We want a liner between an M8 pivot bolt and the steel fork at the fixed end of an actuator. Two go in each unit, one pressed into each cheek from outside, so 100,000 a year.

Distances run outward from the fork's middle plane. Each cheek spans 3.1 to 9.5 mm and has a 10.2 mm hole. Its outer face is a flat spot face, 14 mm long along the fork but only 11.1 mm wide, because the fork is 22 mm round. The bolt's head and nut, 13 mm across flats, clamp at 12.5 mm on either side. A 6 mm frame lug moves in the slot between the cheeks, and nothing may protrude into it.

The pair shares 3,500 N across the bolt, briefly 5,100 N. The fork rocks slowly through a small angle. Nobody will grease this joint, and it should not squeak.

A dry, slow joint with a shared load suits a moulded plastic liner. Glass-filled PA6 has the stiffness: 1,750 N on 8 mm of bolt over the 6.2 mm inside the cheek is 35 MPa. The part outside the cheek has no steel round it, so it is not counted. The brief 5,100 N makes 51 MPa, about half the material's strength when moist.

The barrel is 10.3 mm, 0.1 mm over the hole, so it stays put when pressed in. Its first 0.6 mm tapers to 9.7 mm to start it straight. It begins at 3.3 mm, 0.2 mm back from the slot's face, so the lug cannot rub on it.

A 13 mm collar stops it on the spot face and fills the space out to 12.5 mm, where the bolt's head or nut keeps it from working out. Along the fork the collar leaves 0.5 mm at each end of the spot face; across it, the collar overhangs the flat by 0.95 mm at each side. The bore is 8.2 mm at the collar and opens to 8.4 mm at the foot, which is draft for the core.

The part in FreeCAD (millimetres):

```python
"""Eye sleeve."""

import FreeCAD as App
import Part
from FreeCAD import Vector

SLOT_W = 6.2
EYE_D = 10.2
BUSH_TOP = 12.5
SLEEVE_COLLAR_D = 13
SPOT_Z = 9.5
BUSH_BORE = 8.2
BUSH_GRIP = 0.1


def turned(*outline):
    """A body of revolution about z from (diameter, z) corners."""
    points = [Vector(d / 2, 0, z) for d, z in outline]
    profile = Part.Face(Part.makePolygon(points + points[:1]))
    return profile.revolve(Vector(0, 0, 0), Vector(0, 0, 1), 360)


def eye_liner(*flange):
    """Pressed into one cheek of a clevis up to its flange, where the bolt's head or nut keeps it."""
    d, foot = EYE_D + BUSH_GRIP, SLOT_W / 2 + 0.2
    return turned((BUSH_BORE + 0.2, foot), (d - 0.6, foot), (d, foot + 0.6), (d, SPOT_Z), *flange, (BUSH_BORE, BUSH_TOP))


result = eye_liner((SLEEVE_COLLAR_D, SPOT_Z), (SLEEVE_COLLAR_D, BUSH_TOP))
Part.show(result)
```
